Inside a solar connector's plastic barrel, this contact joins a 4 mm² stranded lead, about 2.6 mm across the strands, to the panel's 4 mm pin and carries 16 A, outdoors at -40 to 65 °C. Taking the body's contact shoulder as datum, a 7.14 mm pocket reaches 2 mm back from it, and in front the bore narrows from 5.7 to 5.3 mm and ends 25.3 mm ahead at a wall with a hole for the pin, whose tip comes back to 17.5 mm from the shoulder. The pin is gripped by a bought louvred band, 4.4 mm across and 8.8 mm long, and a toothed ring with a 5.9 mm hole backs the contact up against an 80 N tug; 600,000 contacts are needed a year.

The contact is a stepped round bar with a hole in each end, which cold heading forms without chips. Brass heads well and keeps a thin wall stiff round the band. Tin protects the crimp and the contact face.

- **Front:** 5.2 mm across and 25.2 mm long, it clears the bore and ends 0.1 mm before the wall. A hole of 4.4 x 9 mm takes the band and leaves 1.3 mm beyond the pin's tip.
- **Collar:** 7.2 mm across and 2.5 mm long. It presses into the pocket with 0.06 mm of interference, stops on the shoulder, and gives the toothed ring a face to push on.
- **Rear:** a crimp barrel, 4.6 mm outside, 3 mm inside and 7 mm deep, takes the strands.

The thinnest section is the 0.4 mm wall round the band: 16 A / 6.0 mm² = 2.7 A/mm², so heating is slight.

The part in build123d (millimetres):

```python
"""PV tube."""

from build123d import *

CONTACT_D, COLLAR_D, CRIMP_D, CRIMP_BORE, CRIMP_L, COLLAR_L = 5.4, 7.2, 4.6, 3, 7, 2.5
TUBE_L = 25.2
TUBE_DEPTH = 9
TUBE_BORE = 4.4


def contact_profile(d, length, bore=0):
    """(diameter, z) corners of a PV contact: crimp barrel, collar, and from z = 0 the pin or the tube."""
    front = [(d, length), (bore, length), (bore, length - TUBE_DEPTH), (0, length - TUBE_DEPTH)] if bore else [(d, length - 1), (d - 1.6, length), (0, length)]
    back = -COLLAR_L - CRIMP_L
    return [(0, -COLLAR_L), (CRIMP_BORE, -COLLAR_L), (CRIMP_BORE, back), (CRIMP_D, back), (CRIMP_D, -COLLAR_L), (COLLAR_D, -COLLAR_L), (COLLAR_D, 0), (d, 0), *front]


PV_TUBE = contact_profile(CONTACT_D - 0.2, TUBE_L, TUBE_BORE)
profile = PV_TUBE

with BuildPart() as part:
    with BuildSketch(Plane.XZ):
        Polygon(*[(d / 2, z) for d, z in profile], align=None)
    revolve(axis=Axis.Z)

result = part.part
```
